One person pushes and pulls a 206 kg tool cart by this handle, with gloves on and up to 200 N. It lies level across the flat steel end of the cart, 990 mm above the floor, on two M6 x 16 screws that are 271 mm apart, heads outside. Behind the mounting face the screws pass 4 mm of sheet and play and then a fixed nut 4 mm thick, so the handle may put no more than 8 mm under the heads. The cart's length limit leaves 130 mm in front of the face. Coolant and oil get on it, and 1,000 are needed a year.

A bent strap is the cheapest shape that a gloved hand can close on: one laser-cut blank, four folds, no welds. I take S235, 25 x 4 mm. With 200 N at mid-span and feet free to turn at the screws, the worst view, the stress is 200 x 271 / 4 / 66.7 = 203 MPa, below the 235 MPa yield. A 3 mm strap would reach 361 MPa and bend.

The grip stands out 39 mm, which leaves 35 mm behind it for gloved fingers, and the legs are 228 mm apart inside. The feet turn outward, so a driver reaches the screws freely, and their ends are rounded about the 7.5 mm holes. At 4 mm thick they leave the screws enough thread in the nuts.

The feet are folded first, then the legs. Tumbling takes the sharpness off the edges that the hand closes on, and powder coat keeps coolant off the steel.

The model, in CadQuery:

```python
"""Handle, lying on its mounting face (z = 0), origin midway between the screws. On the cart z points out of the end and x up."""

import cadquery as cq

BOLT_HOLE = 7.5
FACE_BOLTS = 271  # distance between the two screws in the cart's end
HANDLE_L, HANDLE_OUT, HANDLE_W, HANDLE_T = 236, 39, 25, 4
LEG_Y, FOOT_Y = (HANDLE_L - HANDLE_T) / 2, (FACE_BOLTS + HANDLE_W) / 2

# Half of the sheet's outline; the feet run long and are trimmed round below
HANDLE_HALF = [
    (LEG_Y + HANDLE_T / 2, HANDLE_OUT),
    (LEG_Y + HANDLE_T / 2, HANDLE_T),
    (FOOT_Y + HANDLE_T, HANDLE_T),
    (FOOT_Y + HANDLE_T, 0),
    (LEG_Y - HANDLE_T / 2, 0),
    (LEG_Y - HANDLE_T / 2, HANDLE_OUT - HANDLE_T),
]
HANDLE_LINE = HANDLE_HALF + [(-y, z) for y, z in reversed(HANDLE_HALF)]


def inside_bend(edge):
    """Whether an edge lies on the inner side of a fold."""
    c = edge.Center()
    return abs(c.y) < FOOT_Y and HANDLE_T / 2 < c.z < HANDLE_OUT - HANDLE_T / 2


def outside_bend(edge):
    """Whether an edge lies on the outer side of a fold."""
    c = edge.Center()
    return abs(c.y) < FOOT_Y and not HANDLE_T / 2 < c.z < HANDLE_OUT - HANDLE_T / 2


# Folded sheet, bent to a middle radius of 1.5 * HANDLE_T
folded = (
    cq.Workplane("YZ")
    .polyline(HANDLE_LINE)
    .close()
    .extrude(HANDLE_W, both=True)
    .edges("|X")
    .filter(inside_bend)
    .fillet(HANDLE_T)
    .edges("|X")
    .filter(outside_bend)
    .fillet(2 * HANDLE_T)
)

# Plan outline with its bolt holes
outline = (
    cq.Workplane("XY")
    .slot2D(FACE_BOLTS + HANDLE_W, HANDLE_W, 90)
    .rarray(1, FACE_BOLTS, 1, 2)
    .circle(BOLT_HOLE / 2)
    .extrude(HANDLE_OUT)
)

result = folded.intersect(outline)
```
